Job: the first reduction after the motor in a small winch servo. The piece spins on a fixed 2 mm hardened pin at up to 2,600 rpm, in grease. Heights are from the 4 mm boss it rests on.

Drive comes from a brass pinion, 9 teeth, module 0.3, 20°, shift 0.45, standing 8.42 mm off, teeth from -0.6 to 1.7. It goes out to a glass-filled nylon wheel, 36 teeth, module 0.4, 20°, shift -0.4, standing 9.22 mm off, teeth from 1.9 to 4.8. Both distances include 0.02 of easing. A slower steel gear on the same pin sits above, its underside at 5.3, and rests on this piece. Round the boss, out to radius 3.8, there is free room down to -0.6; beyond that the deck is at -0.2. At stall the teeth see 5.5 N and 18 N. We make 20,000 servos a year.

Both gears belong in one moulding, which keeps them in line and needs no joint. Acetal runs well on a steel pin and against brass and nylon. The worse tooth load is 18 N on a 2.9 mm face, 16 MPa as load over face times module and up to 56 at the root, with the tooth's shape and the root's concentration counted, which acetal stands at a stall.

The distances give 47 teeth of module 0.3, shifted in by 0.45, and 10 of module 0.4, shifted out by 0.4. The wheel is 1.5 mm thick and so passes 0.4 mm under the nylon one. The pinion runs from there to 4.9 mm, just past its mate.

A thrust ring 3.2 mm across, inside the tooth roots, carries the steel gear at 5.2 mm. There only that ring rubs, not the teeth.

The bore is 2.05 mm, with a lead-in for the pin. The gate goes in the underside of the web, over the free room, where its mark can't scrape.

CAD program (CadQuery, mm):

```python
"""First gear. The steel gear above rests on its thrust ring."""

import math
import cadquery as cq

EDGE = 0.3


class Gear:
    def __init__(self, module, teeth, shift, short=0, thin=0.1, angle=20):
        self.module, self.teeth, self.shift = module, teeth, shift
        self.short, self.thin, self.angle = short, thin, angle


WHEEL_1 = Gear(0.3, 47, -0.45)
PINION_1 = Gear(0.4, 10, 0.4, 0.05)


def tip_d(gear):
    return gear.module * (gear.teeth + 2 * (1 + gear.shift - gear.short))


def polar(radius, angle):
    return radius * math.cos(angle), radius * math.sin(angle)


MOULDED_BORE = 2.05
WHEEL_1_W = 1.5
PINION_1_W = 3.4
THRUST_D = 3.2
THRUST_H = 0.3
GEAR_1_H = WHEEL_1_W + PINION_1_W + THRUST_H


def teeth(gear, z=0):
    """The outline of a spur gear at level z, one tooth on +x, with fully rounded roots."""
    alpha, pitch_r = math.radians(gear.angle), gear.module * gear.teeth / 2
    base_r, root_r = pitch_r * math.cos(alpha), pitch_r - gear.module * (1.25 - gear.shift)
    foot_r = math.hypot(base_r, pitch_r * math.sin(alpha) - gear.module * (1 - gear.shift) / math.sin(alpha))
    tip_r = tip_d(gear) / 2
    thick = (math.pi / 2 + 2 * gear.shift * math.tan(alpha) - gear.thin) / gear.teeth
    rolls = [(r, math.acos(base_r / r)) for r in (foot_r, (foot_r + tip_r) / 2, tip_r)]
    flank = [(r, thick + math.tan(alpha) - alpha - math.tan(roll) + roll) for r, roll in rolls]
    step = 2 * math.pi / gear.teeth
    outline = cq.Workplane("XY", origin=(0, 0, z)).moveTo(*polar(foot_r, -flank[0][1]))
    for middle in (k * step for k in range(gear.teeth)):
        rise, fall = [polar(r, middle - a) for r, a in flank], [polar(r, middle + a) for r, a in flank]
        outline = (
            outline.threePointArc(rise[1], rise[2])
            .threePointArc(polar(tip_r, middle), fall[2])
            .threePointArc(fall[1], fall[0])
            .threePointArc(polar(root_r, middle + step / 2), polar(foot_r, middle + step - flank[0][1]))
        )
    return outline.close()


gear = (
    teeth(WHEEL_1)
    .extrude(WHEEL_1_W)
    .union(teeth(PINION_1, WHEEL_1_W).extrude(PINION_1_W))
    .union(cq.Workplane("XY").circle(THRUST_D / 2).extrude(GEAR_1_H))
    .faces(">Z")
    .workplane()
    .hole(MOULDED_BORE)
    .faces("<Z")
    .edges(cq.selectors.NearestToPointSelector((0, 0, 0)))
    .chamfer(EDGE)
)

result = gear
```
